Design the body that mixes two liquids in a single-use laboratory chip. It sits on a flat soda-lime glass slide, 75 x 25 mm, which closes its underside. Datum is the centre of the slide's top face. Stay within 17.5 mm of it lengthwise, 12.5 mm sideways and 6.8 mm upwards.

Ethanol and water enter separately and leave fully mixed through one outlet. Total flow is 0.4 mL/min at up to 3.5 mPa·s, on no more than 2 bar. The body may hold 5 µL.

Users push in their own blunt steel pins from above, 0.91 mm across, with 5 N at most. These must seal to 6 bar. Pins of 0.82 and 0.72 mm must hold 2 bar. Tubing on the pins is up to 2.5 mm across.

The flow is watched by transmitted light, at 15 to 30 °C. We make 5,000 a year and want no costly tooling.

Flow this small is laminar, so the channel must fold the streams. I cast the body in PDMS silicone on a resist master: it copies fine grooves, is clear, bonds to glass after plasma and grips pins without fittings.

The channel is 0.2 x 0.08 mm and takes about 1.5 bar at full flow. Its roof carries 180 chevrons, 0.03 mm deep, in groups of six. Their off-centre points change sides with each group, which refolds the layers. A serpentine fits them into a 25 x 13 mm block. Its 0.2 mm lands are the bond's weak place, to be burst-tested.

The ports are cored to 0.55 mm. Stretched 1.65 times over a 0.91 mm pin, rubber of 0.8 MPa shear modulus presses with 6.6 bar. Pads 1 mm across catch a core that is off centre.

The 5 mm height takes 3 mm of pin and keeps its end 2 mm off the glass. Inlets 5 mm apart clear the tubing.

The model, in CadQuery:

```python
"""Block."""

from math import radians, sqrt, tan
import cadquery as cq

BLOCK_L, BLOCK_W, BLOCK_H = 25, 13, 5
PORT_D = 0.55        # 0.57 at most; stretches over a blunt pin and seals on it
PAD_D = 1            # round channel end under each port
PORT_X = 6.5         # inlets on +x, outlet on -x
INLET_Y = 2.5
CHANNEL_W = 0.2
CHANNEL_H = 0.08
STEM_L = 1
LEGS = 9             # the first and the last are half legs
LEG_PITCH = 0.4
LEG_L = 3.2          # straight length between two U-turns
GROUP_PITCH = 0.75
GROOVES = 6          # in a group
GROOVE_W = 0.05      # along the flow
GROOVE_PITCH = 0.1
GROOVE_DEPTH = 0.03
GROOVE_ANGLE = 45    # to the flow
LONG_ARM = 2 / 3     # share of the channel's width
BEND_R = LEG_PITCH / 2
JUNCTION = (PORT_X - INLET_Y, 0)  # the inlet arms meet at a right angle
LEG_X = [JUNCTION[0] - STEM_L - i * LEG_PITCH for i in range(LEGS)]
INLETS = [(PORT_X, INLET_Y), (PORT_X, -INLET_Y)]
OUTLET = (-PORT_X, BEND_R)        # the last leg turns out just past its middle
PORTS = INLETS + [OUTLET]


def channel():
    """Two inlet arms, stem, serpentine and outlet run, with a pad at each end."""
    # Straight runs of the centreline, joined by tangent arcs
    runs = [
        (JUNCTION, (LEG_X[0] + BEND_R, 0)),
        ((LEG_X[0], BEND_R), (LEG_X[0], LEG_L / 2)),
    ]
    for i in range(1, LEGS - 1):
        end = (-1) ** i * LEG_L / 2
        runs.append(((LEG_X[i], -end), (LEG_X[i], end)))
    runs += [
        ((LEG_X[-1], -LEG_L / 2), (LEG_X[-1], OUTLET[1] - BEND_R)),
        ((LEG_X[-1] - BEND_R, OUTLET[1]), OUTLET),
    ]

    # Down one wall to the outlet and back along the other
    walls = []
    for start, end in runs + [(b, a) for a, b in reversed(runs)]:
        start, end = cq.Vector(*start), cq.Vector(*end)
        side = (end - start).normalized().cross(cq.Vector(0, 0, CHANNEL_W / 2))
        walls.append(((start + side).toTuple()[:2], (end + side).toTuple()[:2]))

    outline = cq.Workplane("XY").moveTo(*walls[0][0]).lineTo(*walls[0][1])
    for start, end in walls[1:]:
        outline = outline.tangentArcPoint(start, relative=False).lineTo(*end)
    serpentine = outline.close().extrude(CHANNEL_H)

    half_w = CHANNEL_W / sqrt(2)  # of an inlet arm, measured along x
    arms = (
        cq.Workplane("XY")
        .polyline([
            (PORT_X + half_w, INLET_Y),
            (JUNCTION[0] + half_w, 0),
            (PORT_X + half_w, -INLET_Y),
            (PORT_X - half_w, -INLET_Y),
            (JUNCTION[0] - half_w, 0),
            (PORT_X - half_w, INLET_Y),
        ])
        .close()
        .extrude(CHANNEL_H)
    )
    pads = cq.Workplane("XY").pushPoints(PORTS).circle(PAD_D / 2).extrude(CHANNEL_H)
    return serpentine.union(arms).union(pads)


def herringbone_cycle():
    """Two groups of chevrons for flow along +y, their points upstream."""
    long_arm = LONG_ARM * CHANNEL_W
    short_arm = CHANNEL_W - long_arm
    slope = tan(radians(GROOVE_ANGLE))
    front = [(-long_arm, long_arm / slope), (0, 0), (short_arm, short_arm / slope)]
    back = [(x, y + GROOVE_W) for x, y in reversed(front)]
    chevron = (
        cq.Workplane("XY", origin=(0, 0, CHANNEL_H))
        .polyline(front + back)
        .close()
        .extrude(GROOVE_DEPTH)
        .translate(((long_arm - short_arm) / 2, -(long_arm / slope + GROOVE_W) / 2, 0))
        .val()
    )
    group = cq.Compound.makeCompound(
        cq.Workplane("XY")
        .rarray(1, GROOVE_PITCH, 1, GROOVES)
        .eachpoint(lambda loc: chevron.moved(loc))
        .vals()
    )
    return cq.Compound.makeCompound([
        group.translate(cq.Vector(0, -GROUP_PITCH / 2, 0)),
        group.mirror("YZ").translate(cq.Vector(0, GROUP_PITCH / 2, 0)),
    ])


def grooves():
    """Two cycles on each full leg, one on the last half leg."""
    cycle = herringbone_cycle()
    cycles = [
        cycle.moved(cq.Location((LEG_X[i], y, 0), (0, 0, 1), 180 * (i % 2)))
        for i in range(1, LEGS - 1)
        for y in (-GROUP_PITCH, GROUP_PITCH)
    ]
    cycles.append(cycle.moved(cq.Location((LEG_X[-1], -GROUP_PITCH, 0))))
    return cq.Workplane(obj=cq.Compound.makeCompound(cycles)).solids()


def block_casting():
    """The block as it peels off the master, before its ports are cored."""
    casting = cq.Workplane("XY").rect(BLOCK_L, BLOCK_W).extrude(BLOCK_H)
    # Channel
    casting = casting.cut(channel())
    # Herringbones
    return casting.cut(grooves())


result = (
    block_casting()
    .faces(">Z")
    .workplane(origin=(0, 0, BLOCK_H))
    .pushPoints(PORTS)
    .hole(PORT_D)
)
```
